In a vacuum circuit breaker, a bell crank of two steel plates presses a contact stem down. The stem moves straight and the crank swings, so the stem's cross pin has to shift a little in a slot in each plate. This part sits between pin and slot, one in each plate.

- Pin: hardened steel, 9.94 mm.
- Slot: 13 mm wide, 20 mm long, with 4.5 mm corner radii, in plate 6 mm thick.
- Motion in each stroke: the crank turns 14 degrees about the pin, and the pin shifts 0.9 mm along the slot, evenly about its middle.
- Load: 2,600 N of contact force, shared by two plates, so 1,300 N each. It stands for as long as the breaker is closed.
- Room along the pin: 7.2 mm, between a clip and the stem's rod.
- Life: 10,000 operations, indoors.
- Yearly need: 3,000.

A bare pin would touch the slot along a line and wear into it. A block with two flats turns on the pin and slides in the slot, so both motions get a proper face. Aluminium bronze runs well against the steel of pin and plate.

It is reamed and parted off 16 mm bar, 6 mm long like the plate is thick, and milled to 12.94 mm across the flats. That leaves 0.06 mm of play in the slot.

Each flat is 9.4 mm long, so it bears 1,300 / (9.4 x 6) = 23 MPa. The pin's bore takes 1,300 / (10 x 6) = 22 MPa.

The ends stay round, as the bar leaves them. With the shift, the flats reach 5.1 mm from the slot's middle, and the corner radii begin at 5.5 mm. Flats cut on 18 mm bar would reach 6.7 mm and ride up on the radii.

CAD program (build123d, mm):

```python
"""Slide block."""

from build123d import *

ORIGIN = (0, 0)
ON_BASE = (Align.CENTER, Align.CENTER, Align.MIN)
RUN = 0.06
CRANK_T = 6
BLOCK_D, BLOCK_FLATS, BLOCK_SLOT = 16, 13, 20  # two slide blocks pass the contact force to the stem's pin at 22 MPa
STEM_PIN_D = 10


def ring(outside, inside=0, at=ORIGIN, z=0):
    with BuildSketch(Plane.XY.offset(z)) as sketch:
        with Locations(at):
            Circle(outside / 2)
            if inside:
                Circle(inside / 2, mode=Mode.SUBTRACT)
    return sketch.sketch


with BuildPart() as block:
    extrude(ring(BLOCK_D, STEM_PIN_D), CRANK_T)
    Box(BLOCK_SLOT, BLOCK_FLATS - RUN, CRANK_T, align=ON_BASE, mode=Mode.INTERSECT)

result = block.part
```
